A clip on the end of a motor shaft holds a spring-loaded rotor against a ball bearing. The clip is a crescent, so it reaches only part of the way round. The part wanted here goes between the two; 10,000 are needed a year.
- Shaft: 4 mm.
- Bearing inner ring: 4 mm bore, 5.6 mm outside.
- Around the ring lies a fixed shield, 0.3 mm below the ring's face, with a raised rib from 6.4 mm diameter outward that comes within 0.15 mm of the face. Nothing that turns may touch it.
- Clip: 5.4 mm across, 0.3 mm from the ring's face.
- A clear hole of 7 mm surrounds everything.
- Force: 5 N steadily, up to 13 N.
- It stays visible and open to the air.

A plain flat ring spreads the clip's force over the whole inner ring. The space between clip and bearing sets its thickness at 0.3 mm.

The outside is the real choice. It has to cover the 5.6 mm inner ring yet stay clear of the shield's rib at 6.4 mm, so I take 6 mm. That leaves 0.2 mm all round to the rib. The bore is 4.1 mm, which slips over the shaft and still supports nearly the full face of the ring.

I stamp it from 304 stainless strip, which stays bright in the open air without plating. The bore is pierced first and then locates the blank, so the two circles are concentric. Tumbling takes off the burr, which would otherwise tilt so thin a part.

The part in build123d (millimetres):

```python
"""Thrust washer."""

from build123d import *

WASHER_D, WASHER_BORE, WASHER_T = 6, 4.1, 0.3

with BuildPart() as washer:
    with BuildSketch():
        Circle(WASHER_D / 2)
        Circle(WASHER_BORE / 2, mode=Mode.SUBTRACT)
    extrude(amount=WASHER_T)

result = washer.part
```
